Behind a servo motor's feedback board there is a lithium cell that has to be changed every ten years or so. This part closes that room.

- Datum: the end face of the motor's rear casting, rearward positive.
- The casting is 107.6 mm across there, bored 102 mm, with M4 threads at 32 mm either side and 45 mm above and below the axis. Each thread stands in a rib of 4.6 mm radius.
- The cell's holder reaches to 5.2 mm before the datum, within 36 mm of the axis.
- Nothing may stand more than 8.6 mm behind the datum: the motor may be 365 mm long, and from the front of its shaft cap to the datum it takes up 356.4 mm.
- Keep out coolant jets, at up to 110 °C.
- A fitter with a screwdriver must get it off after years in place.
- 5,000 a year.

Die casting in A380 gives the dished shape and screw ears in one shot; only the pilot, its seat and the holes are machined.

The seal is an O-ring on a 6 mm long pilot, not a face gasket, because the casting's end face is only 2.8 mm wide. The groove is 1.6 deep for a 2 mm cord, a 20% squeeze.

An O-ring that has sat hot for years sticks. Two notches, 10 wide and 1.5 high, at top and bottom let a screwdriver in. They cut 1.8 mm into the rim and stop outside the pilot, so the seal is untouched.

The middle is dished out to 8 mm behind the datum with a 2.5 mm wall, which is stiffer than a flat disc. Four ears follow the casting's ribs and are 3 mm thick under the screw heads.

The part in OpenSCAD (millimetres):

```openscad
// Rear cover.

$fn = 96;
FN_TURNED = 360;  // for the large turned faces
eps = 0.01;

STOCK = 0.5;  // left on cast faces that are machined
LEAD_IN = 0.5;
PILOT_PLAY = 0.03;  // on the diameter
GROOVE_W = 2.7;
GROOVE_DEPTH = 1.6;
GROOVE_AT = 1.8;
CLEARANCE = 4.5;  // M4
FLANGE = 140;
TUBE_REAR_D = 107.6;
COVER_SCREWS = [for (i = [1, -1], j = [1, -1]) [i * 32, j * 45]];
RIB_REAR_R = 4.6;
COVER_BORE = 102;
COVER_T = 4;
EAR_T = 3;
COVER_DISH = 8;
COVER_WALL = 2.5;
COVER_PILOT_L = 6;
// notches for a screwdriver, at the top and underneath
PRY_W = 10;
PRY_H = 1.5;
PRY_DEPTH = 1.8;

rim = TUBE_REAR_D / 2;
bore = COVER_BORE / 2;
tip = -COVER_PILOT_L - STOCK;

function unit(v) = v / norm(v);

// Points of an arc of radius r that rounds corner p between its neighbours a and b
function corner(a, p, b, r, steps = 12) =
    let (
        u = unit(a - p),
        v = unit(b - p),
        half = acos(u * v) / 2,
        centre = p + unit(u + v) * r / sin(half),
        from = p + u * r / tan(half) - centre,
        start = atan2(from.y, from.x),
        sweep = (cross(u, v) < 0 ? 1 : -1) * (180 - 2 * half)
    )
    [for (k = [0 : steps])
        let (t = start + sweep * k / steps)
        centre + r * [cos(t), sin(t)]];

// An outline through corners [u, v] or [u, v, radius]
module outline(points) {
    n = len(points);
    xy = [for (p = points) [p[0], p[1]]];
    polygon([for (i = [0 : n - 1])
        each len(points[i]) > 2
            ? corner(xy[(i + n - 1) % n], xy[i], xy[(i + 1) % n], points[i][2])
            : [xy[i]]]);
}

// A half section [radius, z], revolved about Z
module turned(points) {
    rotate_extrude($fn = FN_TURNED) outline(points);
}

// Outline of the pilot with its O-ring groove and lead-in, from its tip to its seat
pilot_r = (COVER_BORE - PILOT_PLAY) / 2;
groove_floor = COVER_BORE / 2 - GROOVE_DEPTH;
COVER_PILOT = [
    [pilot_r - LEAD_IN, -COVER_PILOT_L],
    [pilot_r, -COVER_PILOT_L + LEAD_IN],
    [pilot_r, -GROOVE_AT - GROOVE_W],
    [groove_floor, -GROOVE_AT - GROOVE_W],
    [groove_floor, -GROOVE_AT],
    [pilot_r, -GROOVE_AT],
    [pilot_r, 0]
];

// The cover is levered off its O-ring here when the cell is changed
module pry_notches() {
    height = PRY_H + STOCK;
    r = 1;
    for (angle = [90, -90])
        rotate(angle)
            translate([rim - PRY_DEPTH, 0, -STOCK])
                hull()
                    for (x = [r, 3 * PRY_DEPTH - r], y = [r - PRY_W / 2, PRY_W / 2 - r])
                        translate([x, y, 0])
                            cylinder(h = height, r1 = r, r2 = r - height * tan(5));
}

module ear(x, y) {
    height = EAR_T + STOCK;
    hull()
        for (k = [0.88, 1])
            translate([x, k * y, -STOCK])
                cylinder(h = height, r1 = RIB_REAR_R, r2 = RIB_REAR_R - height * tan(3));
}

module cover_casting() {
    difference() {
        union() {
            turned([
                [0, COVER_DISH],
                [bore - 9, COVER_DISH, 4],
                [bore - 3.5, COVER_T, 2],
                [rim - 0.2, COVER_T, 1.5],
                [rim, -STOCK],
                [bore + 0.8, -STOCK],
                [bore + 0.4, tip],
                [0, tip]
            ]);
            for (p = COVER_SCREWS)
                ear(p.x, p.y);
        }
        // seats of the screw heads
        for (p = COVER_SCREWS)
            translate([p.x, p.y, EAR_T])
                cylinder(h = COVER_T, r1 = 4, r2 = 4.4);
        // hollow inside
        turned([
            [0, tip - eps],
            [bore - 4.2, tip - eps],
            [bore - 4.2, tip],
            [bore - 4.8, 1, 2],
            [bore - 10, COVER_DISH - COVER_WALL, 2],
            [0, COVER_DISH - COVER_WALL]
        ]);
    }
}

difference() {
    cover_casting();
    pry_notches();
    // machined seat and pilot
    turned(concat(
        [[0, -COVER_PILOT_L]],
        COVER_PILOT,
        [[FLANGE, 0], [FLANGE, -10], [0, -10]]
    ));
    for (p = COVER_SCREWS)
        translate([p.x, p.y, -STOCK - 1])
            cylinder(h = COVER_DISH + STOCK + 2, d = CLEARANCE);
}
```
